The upper run of a rubber track sags between sprocket and idler. This part lets it slide instead of slapping on the frame.

Requirements, from the track's centre plane and the run's inner face:
- Bears on the middle of the track, between two rows of guide horns 28 mm apart and 25 mm deep.
- A row of sprocket holes runs along that middle, each 24 wide and 30 long, at 72 mm pitch. The track runs both ways and must not catch.
- Fixed to a steel plate whose face is 10 mm off the centre plane, by two M8 screws 50 mm apart, 44 mm below the inner face.
- Jolts of 450 N; mud, water, no grease.
- 400 a year, replaceable as a wear part.

HDPE slides on wet rubber without grease and is cheap to replace. At 400 a year it is milled from sheet, with no mould.

It is 20 mm thick, which centres it on the track from the plate's face and leaves 4 mm to the horns on each side. The flat on top is 68 mm long, more than twice a sprocket hole, so solid track always lies on it. At worst 38 mm bears: 450 N / (38 x 20) = 0.6 MPa.

Each end slopes down 12 mm over 36 mm, so the edge of a hole rides up whichever way the track runs. The 9 mm screw holes sit 44 mm down, which puts the screw heads well below the horns. The body ends 14 mm under them, 58 mm high in all.

The part in CadQuery (millimetres):

```python
"""Skid: x along the track, y up from the run's inner face, z across from the plate's face, so the track's centre plane is z = 10.

SKID_TOP and SKID_BOLT_Z are heights above the floor; only their difference counts here.
"""

import cadquery as cq

CLEAR = {3: 3.4, 4: 4.5, 5: 5.5, 6: 6.6, 8: 9, 10: 11, 16: 17.5}
SKID_L = 140
SKID_W = 20
SKID_H = 58
SKID_RAMP = 12
SKID_BOLT = 25
SKID_TOP = 314
SKID_BOLT_Z = 270
SIDES = (-1, 1)

half = SKID_L / 2
skid = (
    cq.Workplane("XY")
    .polyline([(-half, -SKID_H), (half, -SKID_H), (half, -SKID_RAMP), (half - 3 * SKID_RAMP, 0), (3 * SKID_RAMP - half, 0), (-half, -SKID_RAMP)])
    .close()
    .extrude(SKID_W)
    .pushPoints([(s * SKID_BOLT, SKID_BOLT_Z - SKID_TOP) for s in SIDES])
    .circle(CLEAR[8] / 2)
    .cutThruAll()
)

result = skid
```
